A rubber track is driven through lugs on its inner face. Its sprocket is split at the track's middle plane so that the endless belt can go on from the side; this part is one of the two equal halves.

- Belt: inner face at 80 mm radius on the sprocket, nine lugs per turn. Lugs are 62 mm wide across the belt and 18 high, 22 thick at the foot, 20 at 7 mm height and 6 at the tip. The first 7 mm, with flanks of 8 degrees, take the drive.
- Shaft: 30 mm, with a shoulder 41 mm inboard of the middle plane. A 48 mm washer clamps the pair from outside.
- Key: 8 mm wide and 50 long, round-ended, centred on the middle plane, standing 3 mm out of the shaft.
- Torque per track: 118 N m rated, 225 peak, both ways.
- Grit, mud and water. 600 a year.

Each half carries half the torque and half the lug width, and must guide the belt sideways. It is turned from steel C45, then the teeth are milled and the keyway broached. The teeth lie symmetrically about the keyway, so one program makes both halves.

An 8 mm disc of 160 mm diameter carries the belt's inner face. Beside it the teeth are 33 mm long, so the pair leaves 66 mm between discs for 62 mm lugs.

The nine teeth are 158 mm across and reach 17 mm into the lugs. The gaps are 20 mm wide at a 116 mm root, 4 mm below the lug tips. Flanks of 8 degrees are steep enough that the pull does not lift the belt.

At peak the key presses with 112 / 0.015 = 7.5 kN on 3 × 21 mm, or 119 MPa, which C45 bears. Four 16 mm holes pass through. Paint keeps off rust; the bore, the keyway, the face toward the other half and a 48 mm circle on the disc's outer face are masked, as paint under the clamp would creep and slacken it.

The part in build123d (millimetres):

```python
"""Sprocket half."""

from math import cos, hypot, radians, sin, tan
from build123d import *

SPROCKET_D = 160
SPROCKET_HALF = 41
SPROCKET_DISC = 8
SPROCKET_TEETH, TOOTH_TIP_D, TOOTH_ROOT_D, TOOTH_GAP, TOOTH_FLANK, TOOTH_ROOT_R, TOOTH_TIP_R = 9, 158, 116, 20, 8, 7.5, 3
DRIVE_KEY = (8, 7, 50)
DRIVE_SHAFT_D = 30
DRIVE_KEYWAY = 18.3
CUT = Mode.SUBTRACT


def polar(r, angle, centre=(0, 0)):
    return centre[0] + r * cos(radians(angle)), centre[1] + r * sin(radians(angle))


def circle_of(r, count, first=0):
    return [polar(r, first + 360 * k / count) for k in range(count)]


def level(z):
    return Plane.XY.offset(z)


def outline(corners, plane=Plane.XY):
    """Sketch through corners (u, v) or (u, v, radius)."""
    with BuildSketch(plane) as sketch:
        Polygon(*[c[:2] for c in corners], align=None)
        for c in corners:
            if len(c) > 2 and c[2]:
                fillet(sketch.vertices().sort_by_distance((c[0], c[1], 0))[0], c[2])
    return sketch.sketch


def rod(d, start, end, plane=Plane.XY, at=((0, 0),), mode=Mode.ADD):
    with BuildSketch(plane.offset(start)) as sketch:
        with Locations(*at):
            Circle(d / 2)
    extrude(sketch.sketch, end - start, mode=mode)


def block(w, h, start, end, plane=Plane.XY, at=((0, 0),), r=0, mode=Mode.ADD):
    with BuildSketch(plane.offset(start)) as sketch:
        with Locations(*at):
            RectangleRounded(w, h, r) if r else Rectangle(w, h)
    extrude(sketch.sketch, end - start, mode=mode)


def span(xs, ys, zs, r=0, mode=Mode.ADD):
    block(xs[1] - xs[0], ys[1] - ys[0], *zs, at=[(sum(xs) / 2, sum(ys) / 2)], r=r, mode=mode)


def turned(outside, inside=(), start=0, edge=0.5, plane=Plane.XY, mode=Mode.ADD):
    """A body of revolution about the plane's normal. Steps are (diameter, end) or (diameter, end diameter, end); square outer corners are chamfered."""
    def run(steps):
        z, points = start, []
        for step in steps:
            points += [(step[0] / 2, z), (step[-2] / 2, step[-1])]
            z = step[-1]
        return points
    loop = run(outside) + run(inside or [(0, outside[-1][-1])])[::-1]
    loop = [Vector(*p) for p, before in zip(loop, loop[-1:] + loop) if p != before]
    corners = []
    for a, b, c in zip(loop[-1:] + loop, loop, loop[1:] + loop[:1]):
        u, v = (b - a).normalized(), (c - b).normalized()
        broken = edge and b.X > 0 and u.cross(v).Z > 0.99 and min((b - a).length, (c - b).length) > 2.1 * edge
        corners += [b - u * edge, b + v * edge] if broken else [b]
    section = outline([(p.X, p.Y) for p in corners], Plane(plane.origin, x_dir=plane.x_dir, z_dir=-plane.y_dir))
    revolve(section, Axis(plane.origin, plane.z_dir), mode=mode)


def holes(d, at, plane, depth):
    """Holes from the plane inward."""
    rod(d, -depth, 0, plane, at, CUT)


def keyway(key, reach, start, end):
    span((0, reach), (-key[0] / 2, key[0] / 2), (start, end), mode=CUT)


def sprocket_teeth():
    """The teeth reach 17 mm into the belt's 18 mm lugs. Their flanks lean by less than the friction angle, so that the pull does not lift the belt."""
    root, tip = TOOTH_ROOT_D / 2, TOOTH_TIP_D / 2
    mouth = TOOTH_GAP / 2 + (tip + 1 - root) * tan(radians(TOOTH_FLANK))
    gap = outline([(root, -TOOTH_GAP / 2, TOOTH_ROOT_R), (tip + 1, -mouth), (tip + 1, mouth), (root, TOOTH_GAP / 2, TOOTH_ROOT_R)])
    with BuildSketch() as sketch:
        Circle(tip)
        with PolarLocations(0, SPROCKET_TEETH, 180):
            add(gap, mode=CUT)
        fillet([v for v in sketch.vertices() if abs(hypot(v.X, v.Y) - tip) < 0.01 and abs(v.Y) > 0.01], TOOTH_TIP_R)
    return sketch.sketch


teeth = SPROCKET_HALF - SPROCKET_DISC
with BuildPart() as p:
    turned([(SPROCKET_D, SPROCKET_HALF)], start=teeth)
    extrude(sprocket_teeth(), teeth)
    holes(DRIVE_SHAFT_D, [(0, 0)], level(SPROCKET_HALF), SPROCKET_HALF)
    holes(16, circle_of(36, 4, 45), level(SPROCKET_HALF), SPROCKET_HALF)
    keyway(DRIVE_KEY, DRIVE_KEYWAY, 0, SPROCKET_HALF)

result = p.part
```
